An absolute multi-turn encoder has to know the steering angle of a wheel module, and this gear turns its shaft. It runs round a fixed ring of 110 teeth, module 2, 20° pressure angle, at 128 mm between centres. Heights are from the plate that carries the shaft: the ring's teeth run from z = 3.5 to 22.5, and the vehicle frame lies at z = 26.5. The shaft is 7.98 mm, with a 10.5 mm shoulder at z = 3.5 and its tip at z = 23.5. It has a flat 3.5 mm from its axis, 8 mm long, centred on z = 13. The gear must come off upward for service. Load is only the encoder's and bearings' friction. Greased, -10 to +55 °C, 1,200 a year.

Centre distance and module settle the count: 2 × 128 / 2 − 110 = 18 teeth, 40 mm over the tips. The encoder shaft then makes 110 / 18 = 6.1 turns for each turn of the steering. The teeth are cut 0.1 mm thin for free running; if the ring's are too, the backlash is about 0.1° of steering.

Friction is the only load, so plain C45 without hardening will do. It is turned, reamed to 8 mm and hobbed, then counterbored, cross-drilled and tapped in line with a tooth, and blackened.

An M4 set screw at z = 13 presses on the shaft's flat and lets the gear lift off. That takes 20 mm, and the vehicle frame leaves 4 mm over the gear, so the module comes off the vehicle first. The screw must not stand into the mesh, so a 6 mm counterbore takes its mouth down to 14.5 mm from the axis, under the tooth roots at 15.5 mm. This cuts through one tooth only, and 6.5 mm of that tooth is left on either side.

The part in build123d (millimetres):

```python
"""Sensing pinion."""

from math import acos, cos, degrees, hypot, pi, radians, sin, tan
from build123d import *

LEAD = 0.5  # lead-in chamfer
SLEW_MODULE = 2
SLEW_GAP = 3.5
SLEW_FACE = 19
SLEW_H = SLEW_GAP + SLEW_FACE
SENSE_TEETH = 18
SENSE_SHAFT = 8
HUB_MODULE = 1.25
BACKLASH = {SLEW_MODULE: 0.1, HUB_MODULE: 0.06}  # off each wheel


def polar(r, angle, about=(0, 0)):
    return about[0] + r * cos(radians(angle)), about[1] + r * sin(radians(angle))


def tip_d(module, teeth):
    return module * (teeth + 2)


def chamfered(profile):
    """The corners (d, z) of a turned profile; a third number is a chamfer there."""
    points = []
    for k, (d, z, *size) in enumerate(profile):
        for other in (profile[k - 1], profile[(k + 1) % len(profile)]) if size else ():
            share = size[0] / hypot((other[0] - d) / 2, other[1] - z)
            points.append((d + (other[0] - d) * share, z + (other[1] - z) * share))
        if not size:
            points.append((d, z))
    return points


def section(profile):
    """The half section of a turned piece, to be revolved about Z."""
    return Face(Wire.make_polygon([(d / 2, 0, z) for d, z in chamfered(profile)]))


def half_tooth(module, teeth, r, play):
    """Half the angle that a 20 degree involute tooth, thicker by play, takes up at a radius."""
    pitch = module * teeth / 2
    involute = lambda r: tan(angle := acos(min(pitch * cos(radians(20)) / r, 1))) - angle
    return degrees((pi * module / 2 + play) / (2 * pitch) + involute(pitch) - involute(r))


def flanks(module, teeth, inner=False, steps=4):
    """Each tooth of a spur wheel as two rows of points, the first tooth on +X. inner: the gaps of an internal gear."""
    pitch = module * teeth / 2
    root, tip = (pitch - module, pitch + 1.25 * module) if inner else (pitch - 1.25 * module, pitch + module)
    half = lambda r: half_tooth(module, teeth, r, BACKLASH[module] * (1 if inner else -1))
    radii = [root + (tip - root) * k / steps for k in range(steps + 1)]
    return [([polar(r, a - half(r)) for r in radii], [polar(r, a + half(r)) for r in radii[::-1]]) for a in (k * 360 / teeth for k in range(teeth))]


def gear(module, teeth, inner=False):
    """The outline of a spur wheel."""
    rows, edges = flanks(module, teeth, inner), []
    land = lambda a, b: Edge.make_three_point_arc(a, (Vector(a) + Vector(b)).normalized() * hypot(*a), b)
    for (up, down), (following, _) in zip(rows, rows[1:] + rows[:1]):
        edges += [Edge.make_spline([Vector(p) for p in up]), land(up[-1], down[0]), Edge.make_spline([Vector(p) for p in down]), land(down[-1], following[0])]
    return Face(Wire(edges))


def drilled(points, d, z0, z1, plane=Plane.XY):
    """The sketch of a group of holes at z0 and the way to z1, for extrude."""
    with BuildSketch(plane.offset(z0), mode=Mode.PRIVATE) as holes:
        with Locations(*points):
            Circle(d / 2)
    return dict(to_extrude=holes.sketch, amount=abs(z1 - z0), dir=plane.z_dir * (1 if z1 > z0 else -1), mode=Mode.SUBTRACT)


SENSING_PINION = [(SENSE_SHAFT, SLEW_GAP, LEAD), (tip_d(SLEW_MODULE, SENSE_TEETH), SLEW_GAP, LEAD), (tip_d(SLEW_MODULE, SENSE_TEETH), SLEW_H, LEAD), (SENSE_SHAFT, SLEW_H, LEAD)]
SET_SCREW_Z = SLEW_GAP + SLEW_FACE / 2
SET_SCREW_SINK = 6
SET_SCREW_FLOOR = 14.5

radial = Plane.YZ.shift_origin((0, 0, SET_SCREW_Z))
with BuildPart() as pinion:
    revolve(section(SENSING_PINION), Axis.Z)
    extrude(gear(SLEW_MODULE, SENSE_TEETH), SLEW_H, both=True, mode=Mode.INTERSECT)
    extrude(**drilled([(0, 0)], 4, 0, SET_SCREW_FLOOR, radial))
    extrude(**drilled([(0, 0)], SET_SCREW_SINK, SET_SCREW_FLOOR, tip_d(SLEW_MODULE, SENSE_TEETH), radial))

result = pinion.part
```
